This part hides a lift's mast and guide rails, and rises with the robot's torso. It carries only its own weight and knocks. Datum: the column's axis, y forward, with depths below the underside of the column head.
- Head: an 18 mm deep plug, x = ±78, y = −56 to 64, with two M5 threads in its back at x = ±42, depth 8.
- Mast: x = ±75, y = −52 to 48. A cover strip, 6 mm wide and 1 mm thick, runs up the middle of its back. Its rails reach y = 62. It slides 260 mm through this part and mustn't touch it.
- Four carriages, moving with this part, reach forward to y = 75 within x = ±72, at depths of 280 to 410.
- A roller block behind the mast begins at depth 387 and reaches forward to y = −60.
- The torso's side plates stand at x = ±103.
- Quantity: 5 a year.

A cover with no load can be thin, but it must stay straight beside a moving mast. A 166 × 130 × 4 mm extruded tube in 6063-T6 would do that without any forming, but it isn't a stock size, and five covers use only 11 kg of it a year, too little to pay for a die and a mill's smallest run. So the cover is made of two channels folded from 4 mm sheet in 5052-H32, each 166 mm wide and 65 mm deep with 10 mm inside radii. They are welded together along the middle of the tube's two sides, and the seams are dressed flush inside and out. Its inside leaves 4 mm beside the mast, behind it and in front of the rails, and 3 mm at the mast's cover strip.

Cut to 363 mm, it ends 24 mm above the roller block. The carriages still have to come through, so the front is notched from the lower end up to a depth of 275 mm. The notch is 152 mm wide, which gives the carriages 4 mm on each side and 5 mm above. It is cut after welding, because its edges lie in the bends. Two 5.5 mm holes in the back take the screws that pull the tube against the head's plug. The other three sides keep a little play there, so the head doesn't force the tube out of shape.

CAD program (CadQuery, mm):

```python
"""Outer column tube. A cover that rises with the torso, clear of the mast; the carriages reach through a notch in its front.
z is the height above the floor with the lift down; the underside of the column head, from which the brief's depths count, lies at z = 975."""

import cadquery as cq

CLEAR = {2.5: 2.9, 3: 3.4, 4: 4.5, 5: 5.5, 6: 6.6, 8: 9}  # ISO 273 clearance holes
OUTER_TUBE = (166, 130, 14)
OUTER_WALL = 4
OUTER_Y = 5
OUTER_Z = (612, 975)
COVER_SCREWS = [(x, OUTER_Z[1] - 8) for x in (-42, 42)]
NOTCH_HALF, NOTCH_TOP, NOTCH_FLOOR = 76, 700, 62  # in the outer tube


def rounded_bar(inset):
    """The tube's outline, moved inward by the inset, as a solid bar over the full height."""
    width, depth, corner = OUTER_TUBE
    return (
        cq.Workplane("XY", origin=(0, OUTER_Y, OUTER_Z[0]))
        .rect(width - 2 * inset, depth - 2 * inset)
        .extrude(OUTER_Z[1] - OUTER_Z[0])
        .edges("|Z")
        .fillet(corner - inset)
    )


OUTER_BACK = OUTER_Y - OUTER_TUBE[1] / 2

# welded together along the middle of the sides, and dressed flush; the notch is cut after that
tube = rounded_bar(0).cut(rounded_bar(OUTER_WALL))

notch = (
    cq.Workplane("XY", origin=(0, NOTCH_FLOOR, OUTER_Z[0] - 20))
    .box(2 * NOTCH_HALF, 10, NOTCH_TOP - OUTER_Z[0] + 20, centered=(True, False, False))
    .edges("|Y")
    .fillet(6)
)
tube = tube.cut(notch)

tube = (
    tube.copyWorkplane(cq.Workplane("XZ", origin=(0, OUTER_BACK, 0)))
    .pushPoints(COVER_SCREWS)
    .circle(CLEAR[5] / 2)
    .cutBlind(-OUTER_WALL)
)

result = tube
```
